Design the pleated skirt of a saree-clad robot. It hides the frame and comes off by hand for washing.

Radii are from the vertical axis, heights from the floor. The skirt hangs over steel hoops with outer radii of 253.5 mm at 285 mm, 198 mm at 524 mm and 142 mm at 670 mm. At the top it joins a waistband whose lower edge is at 725 mm, round a drum of 103 mm radius. The band's inside radius is 110 mm. The robot faces -y, and its left is +x. Round the right hip, from 100° to 260° anticlockwise from +x, a separate drape lies over the skirt and goes under the same band.

At the bottom it covers a ten-sided base, whose corners reach 305 mm. The base's wall is upright up to 105 mm and slopes inward above. Wheels run underneath, so the cloth must stay above 60 mm. Nothing may pass a radius of 350 mm.

The opening belongs behind the left hip and must not gape. 40 a year.

I cut the skirt as one length of 0.5 mm polyester fabric. The laser seals the edges, and pleats pressed hot into polyester survive washing.

There are twenty pleats, two for each corner of the base. Every second crest then stands over a corner. The crests reach 312 mm at the hem, so they pass just outside the corners, while the valleys lie over the flat sides.

The hem hangs 96 mm above the floor. It covers the bend at the top of the base's wall and stays well clear of the wheels. It is turned in by 12 mm and stitched.

Full pleats would be too bulky at the waist. They run only up to the hip, at 535 mm, and lapped darts take the cloth in from there. About 20 mm goes under the waistband for sewing.

The skirt opens from waist to hem. Up to the hip, a 50 mm underlay behind the opening keeps the frame hidden. Above the hip the two edges lap by only 4 to 10 mm and nothing holds them, so on their own they could gape. The underlay therefore goes on from the hip to the top edge at 746 mm, sewn to the inner edge. It narrows to 32 mm at the waist, where 50 mm would run into the next panel, and still reaches at least 40 mm behind the outer edge. At the bottom the underlay starts only at 127 mm, to clear the base's corners. From there down to the hem the inner panel itself reaches about 20 mm behind the outer edge, as a lap of 5 mm could gape too; it stays well clear of the nearest corner.

The part in FreeCAD (millimetres):

```python
"""Skirt. One length, pressed into pleats up to the hip. From there darts take it in, lapped and zigzag stitched; 20 of it lie under the waistband."""

import math
import FreeCAD as App
import Part
from FreeCAD import Vector

BROCADE_T = 0.5
CREASE_R, CLIP, HEM, HEM_CLIP = 0.5, 0.5, 12, 1.5  # the hem is turned in and stitched, and clipped at each crease
SKIRT = [(302, 96, 0, 62, 31), (197, 535, 2, 22, 11), (139, 682, 40, 4.5, 7.5), (103.5, 714, CREASE_R, 3, 12.5), (103.5, 746, 0, 4, 12)]
PLEATS, PLEAT_CREST, PLEAT_VALLEY = 20, 16, 40  # the radii of a pleat's two folds
DART_UNDER, SKIRT_LEAN = 11, 2.4
WRAP_AT, WRAP_UNDER, WRAP_VALLEY, WRAP_SHORT = 57, (50, 42, 32, 32), (9, 3), 0.07  # the way the first pleat faces, in degrees, just past the opening; the underlay's widths from the hip up; how far the inner edge is moved round, at the hem and above; the underlay ends above the base's corners
DRAPE_FROM = 100
DRAPE_STEP = 20
DRAPE_EDGE = (683, 535, 385, 290, 255, 290, 385, 535, 683)


def sin(degrees):
    return math.sin(math.radians(degrees))


def cos(degrees):
    return math.cos(math.radians(degrees))


def tan(degrees):
    return math.tan(math.radians(degrees))


def angle_between(a, b):
    return math.degrees(a.getAngle(b))


def between(a, b, share):
    return a + (b - a) * share


def sides(corners):
    return list(zip(corners, corners[1:] + corners[:1]))


def key(a, b):
    """The side from a to b, as coordinates to look it up by."""
    return tuple(a), tuple(b)


def normal_of(corners):
    return sum((a.cross(b) for a, b in sides(corners)), Vector()).normalize()


def cloth_panel(corners):
    out = normal_of(corners) * BROCADE_T
    points = [c - out * 0.5 for c in corners]
    return Part.Face(Part.makePolygon(points + points[:1])).extrude(out)


def tangent_arc(start, way, end):
    """An arc that leaves start along the unit vector way."""
    chord = end - start
    middle = start + (chord + way * chord.Length) * (1 / (2 + 2 * way.dot(chord) / chord.Length))
    return Part.Arc(start, middle, end).toShape()


def cloth_fold(start, end, normal, onto, new_normal):
    """The cloth leaves its panel's side from start to end, and curves round until start has come to onto."""
    way = (end - start).cross(normal).normalize()
    first = [start + normal * h for h in (-BROCADE_T / 2, BROCADE_T / 2)]
    last = [onto + new_normal * h for h in (-BROCADE_T / 2, BROCADE_T / 2)]
    arcs = [tangent_arc(p, way, q) for p, q in zip(first, last)]
    wire = Part.Wire([arcs[0], Part.makeLine(*last), arcs[1], Part.makeLine(*first)])
    return Part.Face(wire).extrude(end - start)


def hem(start, end, normal, left, right):
    """Turned to the inside; its ends follow the panel's sides, which go left and right."""
    rise, step = normal.cross(end - start).normalize(), normal * -(2 * CREASE_R + BROCADE_T)
    corners = [start, end, end + right * (HEM / right.dot(rise)), start + left * (HEM / left.dot(rise))]
    return [cloth_fold(start, end, normal, start + step, normal * -1), cloth_panel([c + step for c in corners])]


def folded(panels, folds, hems=()):
    """Thin cloth through flat panels, each a list of corners, anticlockwise from outside. folds: each side that two panels share, and its inside radius."""
    normals = {key(*side): normal_of(panel) for panel in panels for side in sides(panel)}
    turns = [(panel[k - 2], panel[k - 1], panel[k]) for panel in panels for k in range(len(panel))]
    used, clipped = {key(*side): 0 for side in hems}, {}
    for a, b, radius in folds:
        angle = angle_between(normals[key(a, b)], normals[key(b, a)])
        used[key(a, b)] = used[key(b, a)] = (radius + BROCADE_T / 2) * tan(angle / 2)
    for a, b, c in turns:  # where two folds or hems meet, the corner is clipped
        if key(a, b) in used and key(b, c) in used:
            angle = angle_between(a - b, c - b)
            before, after = used[key(a, b)], used[key(b, c)]
            for side, own, other in ((key(b, a), before, after), (key(b, c), after, before)):
                clipped[side] = max(clipped.get(side, 0), (other + (CLIP if own else HEM_CLIP) + own * cos(angle)) / sin(angle))

    def ends(a, b):
        way = (b - a).normalize()
        inward = normals[key(a, b)].cross(way) * used[key(a, b)]
        return [a + way * clipped.get(key(a, b), 0) + inward, b - way * clipped.get(key(b, a), 0) + inward]

    solids = []
    for panel in panels:
        corners = []
        for before, side in sides(sides(panel)):
            if key(*side) in used:
                corners += ends(*side)
            elif key(*before) not in used:
                corners.append(side[0])
        solids.append(cloth_panel(corners))
    for a, b, _ in folds:
        solids.append(cloth_fold(*ends(a, b), normals[key(a, b)], ends(b, a)[1], normals[key(b, a)]))
    for a, b in hems:
        before = next(t[0] for t in turns if key(*t[1:]) == key(a, b))
        after = next(t[2] for t in turns if key(*t[:2]) == key(a, b))
        solids += hem(*ends(a, b), normals[key(a, b)], before - a, after - b)
    return solids


def on_bell(reach, z, turn, span, side, past=0):
    """The corner on that side of a flat face that looks turn degrees round from +x, or a point so far anticlockwise of it."""
    radius, angle = reach / cos(span / 2), turn + side * span / 2
    return Vector(radius * cos(angle), radius * sin(angle), z) + Vector(-sin(turn), cos(turn), 0) * past


PLEAT_SPAN, DRAPE_FACES = 360 / PLEATS, len(DRAPE_EDGE) - 1


def pleat_rows(k):
    """Valley and crest of the wide side of pleat k, at each height. The first begins at the opening; past the drape, the top leans further and further out to the band."""
    turn, rows = WRAP_AT + k * PLEAT_SPAN, [list(row) for row in SKIRT]
    if k == 0:
        for n, row in enumerate(rows):
            row[3] = WRAP_VALLEY[n > 0]
    past = (turn - DRAPE_FROM - DRAPE_FACES * DRAPE_STEP) % 360
    if past < 360 - DRAPE_FACES * DRAPE_STEP - PLEAT_SPAN:
        rows[-1][0] += SKIRT_LEAN * min(past / 100, 1)
    return [(on_bell(r, z, turn, PLEAT_SPAN, -1, valley), on_bell(r, z, turn, PLEAT_SPAN, 1, crest)) for r, z, _, valley, crest in rows]


pleats, panels, folds, hems = [pleat_rows(k) for k in range(PLEATS)], [], [], []
for k, rows in enumerate(pleats):
    low, (a, b, d, c), *high = [[a, b, d, c] for (a, b), (c, d) in zip(rows, rows[1:])]
    rise = normal_of([a, b, d, c]).cross(b - a).normalize() * CLIP
    middle = [a, b, b + rise, d, c]
    if k:
        middle.append(a + rise + (a - b).normalize() * DART_UNDER)
    panels += [low, middle, *high]
    folds += [(*row, bend) for row, (_, _, bend, *_) in zip(rows, SKIRT) if bend]
    hems.append(rows[0])
for (low, hip, *_), (next_low, next_hip, *_) in zip(pleats, pleats[1:]):  # the narrow sides
    panels.append([low[1], next_low[0], next_hip[0], hip[1]])
    folds += [(low[1], hip[1], PLEAT_CREST), (next_low[0], next_hip[0], PLEAT_VALLEY)]
    hems.append((low[1], next_low[0]))
edge, under = [row[0] for row in pleats[0][1:]], Vector(sin(WRAP_AT - PLEAT_SPAN), -cos(WRAP_AT - PLEAT_SPAN), 0)
back = [p + under * wide for p, wide in zip(edge, WRAP_UNDER)]
low = between(on_bell(*SKIRT[0][:2], WRAP_AT, PLEAT_SPAN, -1, WRAP_VALLEY[1]), edge[0], WRAP_SHORT)
panels[0].append(low)
panels.append([low, edge[0], back[0], low + under * WRAP_UNDER[0]])
folds.append((low, edge[0], PLEAT_VALLEY))
for a, b, c, d, (_, _, bend, *_) in zip(edge, edge[1:], back[1:], back, SKIRT[1:]):  # the underlay above the hip, sewn to the inner edge
    panels.append([a, b, c, d])
    folds += [(a, b, CREASE_R), (a, d, bend)]
solids = folded(panels, folds, hems)

result = solids[0].multiFuse(solids[1:]).removeSplitter()
Part.show(result)
```
